A ring on top of a drone motor holds the propeller by a push and a quarter turn. This one is for rotors that turn counterclockwise seen from above. Heights are from the motor's top face.

- Motor: three Ø1.8 holes at radius 9, 120° apart, through a 1.5 mm cap that is open from below.
- Propeller hub: three hooks, 120° apart, 1.96 wide and 1.3 thick, on legs within radius 5.5. Each reaches radius 7.0 at its clockwise edge and 6.1 at the other. On the opposite-handed hub this is mirrored, and that hub must not enter.
- Locked, the hooks' tops lie at 2.35. A spring lifts them with about 4.5 N; the hand can press them down by 0.95.
- The hub's plate comes down to 3.55.
- 0.19 N m of drive torque and 12 N of thrust, with braking too.
- Rain and grit; 3,000 a year.

Drag turns the propeller clockwise against its motor, so I let it lock in that direction: the drive then tightens it. Three slots let the hooks in. A quarter turn on, three pockets 0.5 mm deep lie in the ring's underside, and the spring lifts the hooks into them. They hold it under braking as well.

Beside each pocket a stop hangs below the ring. The 0.19 N m puts about 10 N on each. Thrust bears on the pocket roofs, 1.15 mm thick.

The slots slant with the hooks and are 0.2 mm deeper. A mirrored hook reaches 7.0 where this slot ends at 6.3, so it can't enter.

The ring is 18 mm across with an 11.1 bore, and its top at 3.5 just clears the hub. Three posts carry it on the motor, with pilot holes for tapping screws from below. PA6-GF30 moulds all of this in one piece and stands the rubbing.

CAD program (build123d, mm):

```python
"""Socket CCW. z is up, and the motor's top face lies at z = 52."""

import math
from build123d import *

DRAFT = 1
SMALL_PILOT = 1.25
BELL_Z = (39.4, 47.4, 49, 52)
BELL_TURN = 30  # of the motor's cap and the socket's posts relative to the hub, opposite to the rotor's turning
RING_Z, RING_D, POST_R = (53.85, 55.5), (11.1, 18), 9
LEG_R = (4.2, 5.4, 6.55)
LEG_W = 2
HOOK_Z = (53.05, 54.35)
LEGS = (90, 210, 330)
LOCK_TURN = 90
HOOK_SLANT = 0.45  # the hooks' ends slant by hand, so that a propeller enters only its own socket
SUB = Mode.SUBTRACT


def lean(depth, draft=DRAFT):
    return abs(depth) * math.tan(math.radians(draft))


def block(x0, x1, y0, y1, z0, z1):
    return Solid.make_box(abs(x1 - x0), abs(y1 - y0), abs(z1 - z0), Plane((min(x0, x1), min(y0, y1), min(z0, z1))))


def post(d, z0, z1, at=(0, 0), draft=0):
    """A round post, d across at z0, that narrows toward z1 by its draft."""
    base = Plane((at[0], at[1], z0), z_dir=(0, 0, z1 - z0))
    return Solid.make_cone(d / 2, d / 2 - lean(z1 - z0, draft), abs(z1 - z0), base) if draft else Solid.make_cylinder(d / 2, abs(z1 - z0), base)


def outline(points, r=0, inset=0, z=0):
    """A polygon (counterclockwise) with its sides moved in by inset, and rounded corners."""
    corners = []
    for a, b, c in zip(points[-1:] + points[:-1], points, points[1:] + points[:1]):
        n, m = (Vector(p[1] - q[1], q[0] - p[0]).normalized() for p, q in ((a, b), (b, c)))
        corners.append(Vector(*b, z) + (n + m) * (inset / (1 + n.dot(m))))
    face = Face(Wire.make_polygon(corners))
    return (face.fillet_2d(r, face.vertices()) if r else face).outer_wire()


def prism(points, z0, z1, r=0, draft=0, inset=0):
    """A polygon carried from z0 to z1; it narrows toward z1 by its draft."""
    if not draft:
        return Solid.extrude(Face(outline(points, r, inset, z0)), (0, 0, z1 - z0))
    step = lean(z1 - z0, draft)
    return Solid.make_loft([outline(points, r, inset, z0), outline(points, r and r - step, inset + step, z1)], ruled=True)


def polar(r, angles):
    return [(r * math.cos(math.radians(a)), r * math.sin(math.radians(a))) for a in angles]


POSTS = polar(POST_R, (30, 150, 270))


def hook(hand, width, more, z0, z1):
    """A hook of the hub, or with more reach its slot or pocket in the socket."""
    root, reach, slant = LEG_R[1] - 0.5, LEG_R[2] + more, hand * HOOK_SLANT
    return prism([(root, -width / 2), (reach - slant, -width / 2), (reach + slant, width / 2), (root, width / 2)], z0, z1)


hand = -1

width = LEG_W + 0.2
with BuildPart() as p:
    with BuildSketch(Plane.XY.offset(RING_Z[0])):
        Circle(RING_D[1] / 2)
        Circle(RING_D[0] / 2, mode=SUB)
    extrude(amount=RING_Z[1] - RING_Z[0])
    add([Rot(0, 0, hand * BELL_TURN) * post(3.4, RING_Z[1], BELL_Z[3], at, 0.6) for at in POSTS])
    for a in LEGS:
        add(Rot(0, 0, a - hand * LOCK_TURN) * hook(hand, width, 0.2, RING_Z[0] - 1, RING_Z[1] + 1), mode=SUB)
        add(Rot(0, 0, a) * hook(hand, width, 0.2, RING_Z[0] - 1, HOOK_Z[1]), mode=SUB)
        add(Rot(0, 0, a) * block(RING_D[0] / 2 + 0.2, LEG_R[2] + 0.9, hand * width / 2, hand * (width / 2 + 0.7), HOOK_Z[0] - 0.3, RING_Z[0] + 0.2))  # the stop
    add([Rot(0, 0, hand * BELL_TURN) * post(SMALL_PILOT, BELL_Z[3] - 1, RING_Z[1] + 1, at) for at in POSTS], mode=SUB)

result = p.part
```
